Petrol tank for one side of a drone's frame; the same piece, turned half round, serves the other side. Datum: frame centre at arm height, x outward, mm.
- Holds at least 1.1 litres.
- Room: plates at z=-59.5 and 23; x from 90 to 175; y within ±137; 17 mm clear on both sides of the arms' axes, which run along y=±x.
- Filler neck, bonded in from above at (112,-62): 23 mm spigot 6 deep, 28 mm flange 1.5 thick.
- Two bonded brass inserts, 8 mm across and 8 long, enter from below: the fuel outlet at (148,-16), and a port at (150,100) that must open near the tank's top. Their bosses may hang through the lower plate's two windows, which run from x=99 to 163 and, on either side of y=0, from 5 mm out to x-14.
- Held from below at (167,±60) by 2.9 mm tapping screws that enter 8 mm.
- A stick-on level sensor, 20 mm round, needs a flat inner side wall at y=0, z=-32.
- Pressure up to 50 mbar, plus fuel at 3 g; engine vibration; fuel must stay round the outlet.
- 40 a year.

The slanted plan, the inner pipe and the bulkheads make a closed shape that would need a costly mould, and 40 a year don't call for one. I sinter it in PA12. Sintered nylon is porous, so it is sealed and lined inside with fuel-proof epoxy, which also bonds in the neck and inserts.

The tank fills the room from x=95 to 172, with its slanted sides 17.7 mm from the arms' axes. Inside it has 156 cm2 x 7.95 cm, about 1.24 litres before the small inner features. Walls are 1.5 mm. Two 1 mm bulkheads at y=±42 break up the long walls and slow the fuel; 4 mm holes at the floor let it through. A panel about 80 mm across then sees 0.36 x 0.0067 x (80 / 1.5)^2 = 7 MPa.

A 7 mm standpipe rises from the second port to 2 mm below the roof. The screw bosses are blind, so the screws never reach the fuel.

The model, in FreeCAD:

```python
"""Tank."""

import math
import FreeCAD as App
import Part
from FreeCAD import Vector

PILOT = 2.3  # for 2.9 mm tapping screws
FRAME_HALF = 172
ROOF = 23
FLOOR = -59.5
TANK_INNER, TANK_HALF, TANK_SETBACK, TANK_WALL = 95, 134, 25, 1.5  # 1.2 litres each
TANK_SCREWS, TANK_OUTLET, TANK_INLET = [(167, -60), (167, 60)], (148, -16), (150, 100)  # the ports lie well outboard of the engine's hot muffler, which hangs below the frame and reaches out to x=116
PORT_D = 13
PORT_H = 8
INSERT_D = 8
STANDPIPE = (7, 4)
STANDPIPE_GAP = 2
BAFFLE_Y, BAFFLE_T, BAFFLE_H, BAFFLE_RIB, BAFFLE_HOLE = 42, 1, 30, 6, 4
FILLER = (112, -62)
FILLER_SPIGOT = (23, 6)
FILLER_FLANGE = (28, 1.5)


def barrel(d, at, z0, z1):
    return Part.makeCylinder(d / 2, z1 - z0, Vector(*at, z0))


def plan(inset, z0, z1):
    x0, x1, y, slant = TANK_INNER + inset, FRAME_HALF - inset, TANK_HALF - inset, TANK_SETBACK + inset * math.sqrt(2)
    corners = [(x0, slant - x0), (y + slant, -y), (x1, -y), (x1, y), (y + slant, y), (x0, x0 - slant)]
    points = [Vector(px, py, z0) for px, py in corners]
    block = Part.Face(Part.makePolygon(points + points[:1])).extrude(Vector(0, 0, z1 - z0))
    return block.makeFillet(5 - inset, [e for e in block.Edges if e.BoundBox.ZLength > 1])


low, high = FLOOR + TANK_WALL, ROOF - TANK_WALL
outer, inner = plan(0, FLOOR, ROOF), plan(TANK_WALL, low, high)
tank = outer.cut(inner)

tank = tank.fuse(barrel(FILLER_FLANGE[0] + 2, FILLER, ROOF - FILLER_SPIGOT[1], ROOF))
for d, deep in (FILLER_SPIGOT, FILLER_FLANGE):
    tank = tank.cut(barrel(d + 0.2, FILLER, ROOF - deep, ROOF))

# two bulkheads stiffen the walls and keep fuel round the outlet
middle, wide = (TANK_INNER + FRAME_HALF) / 2, FRAME_HALF - TANK_INNER - 2 * TANK_WALL
for y in (BAFFLE_Y, -BAFFLE_Y):
    y0 = y - BAFFLE_T / 2
    baffle = Part.makeBox(wide, BAFFLE_T, high - low, Vector(middle - wide / 2, y0, low))
    for side in (-1, 1):
        x = middle + side * (wide / 2 - BAFFLE_RIB)
        baffle = baffle.cut(Part.makeBox(BAFFLE_HOLE, BAFFLE_T, 2 * BAFFLE_HOLE, Vector(x - BAFFLE_HOLE / 2, y0, low - BAFFLE_HOLE)))
    window = Part.makeBox(wide - 2 * BAFFLE_RIB, BAFFLE_T, high - low - BAFFLE_H - BAFFLE_RIB, Vector(middle - wide / 2 + BAFFLE_RIB, y0, low + BAFFLE_H))
    window = window.makeFillet(8, [e for e in window.Edges if e.BoundBox.YLength > BAFFLE_T / 2])
    tank = tank.fuse(baffle.cut(window))

tank = tank.fuse(barrel(STANDPIPE[0], TANK_INLET, FLOOR, high - STANDPIPE_GAP))
for at in (TANK_OUTLET, TANK_INLET):
    tank = tank.fuse(Part.makeCone(PORT_D / 2, PORT_D / 2 + 2, PORT_H, Vector(*at, FLOOR - PORT_H)))
    tank = tank.cut(barrel(STANDPIPE[1], at, FLOOR, high))
    tank = tank.cut(barrel(INSERT_D + 0.2, at, FLOOR - PORT_H, FLOOR))

for at in TANK_SCREWS:
    tank = tank.fuse(barrel(7, at, FLOOR, FLOOR + 11))
    tank = tank.cut(barrel(PILOT, at, FLOOR, FLOOR + 9))

result = tank.removeSplitter()
Part.show(result)
```
